- Job: join two posts above an equipment bay and carry the edge of a steel table plate. The same piece serves front and rear.
- Measure from the middle of its length, the cabinet's front face and the bay's upper edge.
- Posts: 60 deep, inner faces 460 to each side.
- Table plate: its underside is 40 above the bay's edge. A lengthwise rail, 40 wide, meets the header 98 to the right.
- Under the front header sit three door fittings:
  - upper pivot, M5 thread, 430 right and 12 back;
  - magnet catch, two M3 screws 32 apart, centred 160 right and 38 back;
  - safety switch, 36 x 26, two M4 screws 22 apart, centred 230 right and 42 back.
- Load: the table carries 2000 N; take 1000 N at the middle of each header, as if nothing else bore it.
- Quantity: 120 a year.

A straight member between two posts, with a flat top for the table and a flat underside for the door's fittings, is a plain rectangular tube. I use S235, 60 x 40 x 3, sawn to 920 and welded in.

With 1000 N at mid-length and the ends taken as free to turn, the moment is 1000 N x 0.92 m / 4 = 230 N m. Over 6.9 cm³, with the rounded corners taken off, that is 33 MPa, and the sag is about 0.56 mm. The welded ends and the plate on top reduce both.

The 60 mm depth gives the safety switch a full seat: its body ends 42 + 13 = 55 behind the front face. All five threads are cut in the lower wall only. For the M5 pivot, 3 mm of wall gives almost four turns.

Both headers get the same holes, so there is one drilling pattern for 120 pieces. At the rear the threads stay empty.

The model, in OpenSCAD:

```openscad
// Header.

$fn = 96;

WIDTH = 1000;
DEPTH = 940;
HALF = WIDTH / 2;
TUBE_WALL = 3;
POST = [40, 60];
HEADER_H = 40;
BAY_HALF = HALF - POST[0];
POST_YS = [POST[1] / 2, DEPTH - POST[1] / 2];
PIVOT_X = 430;
PIVOT_Y = 12;
CATCH_AT = [160, 38];
CATCH_SCREWS = [[-16, 0], [16, 0]];
INTERLOCK_AT = [230, 42];
INTERLOCK_SCREWS = [[-11, 0], [11, 0]];
eps = 1;

// Rectangle with corner radius r, centred on the origin.
module rounded_rectangle(size, r) {
    offset(r = r)
        square([size[0] - 2 * r, size[1] - 2 * r], center = true);
}

// Tube along X, centred on the origin.
module box_tube(size, wall, length) {
    rotate([90, 0, 90])
        difference() {
            linear_extrude(height = length, center = true)
                rounded_rectangle(size, wall + 1);
            linear_extrude(height = length + 2 * eps, center = true)
                rounded_rectangle([size[0] - 2 * wall, size[1] - 2 * wall], 1);
        }
}

// Holes through the lower wall, at points measured from the front of the post.
module drill(d, at, points = [[0, 0]]) {
    for (p = points)
        translate([at[0] + p[0], at[1] + p[1] - POST_YS[0], -HEADER_H])
            cylinder(d = d, h = HEADER_H);
}

difference() {
    box_tube([POST[1], HEADER_H], TUBE_WALL, 2 * BAY_HALF);
    drill(5, [PIVOT_X, PIVOT_Y]);
    drill(3, CATCH_AT, CATCH_SCREWS);
    drill(4, INTERLOCK_AT, INTERLOCK_SCREWS);
}
```
